The top unit of an instrument rack inside a plasma etcher is an open sheet-steel tray, 436 mm wide and 350 deep behind its front panel, and it needs a lid against drips and dropped screws. Unit and lid slide in together from the front, between two rack angles that stand 444 apart and under a rail 38 above the tray's walls. The tray's rear wall is 1.5 lower than its side walls, which leaves room for the lid's bend. It has two M5 threads 340 apart, 11 below the side walls' top edge, and a terminal block stands out of it from 27 below that edge downwards; 12 lids are made a year.

The lid has to lap over the tray's walls and still pass between the rack angles, which leaves 4 mm on each side. I share it out as 1.5 of play to the tray, 1.5 of sheet and 1 to the angle. That makes the lid 442 wide outside, in 1.5 mm DC01, cut by laser and folded.

It has flanges on both sides and at the back. They hang 20.5 below the tray's edge, so water that runs off them drips outside the walls. At the back some of it falls on the terminal block, which the lid leaves bare. To cover the block, the back flange's lower edge must be folded outward into a lip that stands 15 out, its underside where the flange now ends: with the flange's own 1.5 it reaches 16.5 from the wall, and the block with its plug only 12. At the back the flange also takes the two screws, and ends 6.5 above the terminal block, whose plug can be pulled with the lid in place. The front has no flange, because the unit's own panel stands 1.5 before the lid's edge; that slit stays open to drips. To close it, a strip of closed-cell foam 3 thick must be stuck on the top along the front edge, standing 3 past it, so that the panel squeezes it by 1.5.

The flat top lies on the tray's side walls and adds only its own thickness to the unit's height. The screw holes are 6.6, to let M5 screws find their threads.

The model, in build123d:

```python
"""Rack lid, drawn upside down: the outer face of its top lies on z = 0, the flanges rise along z, and its back is at -y."""

from build123d import *

ORIGIN, DOWN = Location(), Rot(180, 0, 0)
FRONT, REAR, LEFT, RIGHT = Rot(90, 0, 0), Rot(90, 180, 0), Rot(90, -90, 0), Rot(90, 90, 0)


def ring_of(at, circle, count, start=0):
    return [at * Rot(0, 0, start + 360 * k / count) * Pos(circle / 2, 0, 0) for k in range(count)]


def within(at, places):
    """The places as the piece that stands at `at` sees them."""
    return [at.inverse() * place for place in places]


def middle(span):
    return (span[0] + span[1]) / 2


def length(span):
    return span[1] - span[0]


CLEAR = {3: 3.4, 4: 4.5, 5: 5.5, 6: 6.6, 8: 9, 10: 11}
THIN = 1.5
THICK = 3
CORNER_GAP = 0.4
RACK_X = 300
RACK_Y = 85
RACK_Z = {"drive": (770, 870), "timer": (620, 770), "bias": (420, 620), "power": (220, 420)}
CHASSIS_W = 436
CHASSIS_D = 350
CHASSIS_INSET = 8
CHASSIS_BACK_Y = RACK_Y + THICK + CHASSIS_D
LID_FLANGE = 22  # a lid laps over the top unit's walls, and so roofs the whole stack
RACK_LID = Pos(RACK_X, CHASSIS_BACK_Y + THIN - CHASSIS_D / 2, RACK_Z["drive"][1] - CHASSIS_INSET + THIN) * DOWN
RACK_LID_SCREWS = ring_of(Pos(RACK_X, CHASSIS_BACK_Y + THIN, RACK_Z["drive"][1] - CHASSIS_INSET - LID_FLANGE / 2) * REAR, 340, 2)
CUT = Mode.SUBTRACT
HANGING = (Align.CENTER, Align.CENTER, Align.MAX)


def about(size):
    return (-size / 2, size / 2)


def block(xs, ys, zs, at=ORIGIN, mode=Mode.ADD):
    with Locations(at * Pos(middle(xs), middle(ys), middle(zs))):
        Box(abs(length(xs)), abs(length(ys)), abs(length(zs)), mode=mode)


def drill(places, d, depth):
    """Holes from each place down its own z axis."""
    with Locations(*places):
        Cylinder(d / 2, depth, align=HANGING, mode=CUT)


def folded(line, t, zs, at=ORIGIN):
    """Sheet of thickness t to the left of a line with square corners, bent to an inside radius of t."""
    points = [Vector(p) for p in line]
    ways = [(b - a).normalized() for a, b in zip(points, points[1:])]
    lefts = [Vector(-way.Y, way.X) * t for way in ways]
    others = [p + a + b for p, a, b in zip(points, [Vector(), *lefts], [*lefts, Vector()])]
    with BuildSketch(Plane(at).offset(zs[0]), mode=Mode.PRIVATE) as section:
        Polygon(*points, *others[::-1], align=None)
        for k in range(1, len(ways)):
            inner, outer = (others[k], points[k]) if ways[k - 1].cross(ways[k]).Z > 0 else (points[k], others[k])
            fillet(section.vertices().sort_by_distance(inner)[0], t)
            fillet(section.vertices().sort_by_distance(outer)[0], 2 * t)
    extrude(section.sketch, length(zs), dir=Plane(at).z_dir)


def pan(wide, high, deep, t, sides="NSEW"):
    """Sheet on z = 0 with flanges folded up on the sides named; wide and high are outside sizes. East and west lap the corners."""
    def spans(inset):
        return (-wide / 2 + inset * ("W" in sides), wide / 2 - inset * ("E" in sides)), (-high / 2 + inset * ("S" in sides), high / 2 - inset * ("N" in sides))

    xs, ys = spans(2 * t)
    block(xs, ys, (0, t))
    flanges = {"E": (wide, FRONT, (-ys[1], -ys[0])), "W": (wide, REAR, ys), "N": (high, RIGHT, xs), "S": (high, LEFT, (-xs[1], -xs[0]))}
    for side in sides:
        size, view, span = flanges[side]
        folded([(size / 2 - 3 * t, 0), (size / 2, 0), (size / 2, deep)], t, span, view)
        wall = [(1 if side in "NE" else -1) * (size / 2 - inset) for inset in (0, t)]
        block(*((wall, about(high)) if side in "EW" else (spans(t + CORNER_GAP)[0], wall)), (2 * t, deep))


with BuildPart() as lid:
    pan(CHASSIS_W + 4 * THIN, CHASSIS_D, LID_FLANGE, THIN, "SEW")
    drill(within(RACK_LID, RACK_LID_SCREWS), CLEAR[6], THIN)

result = lid.part
```
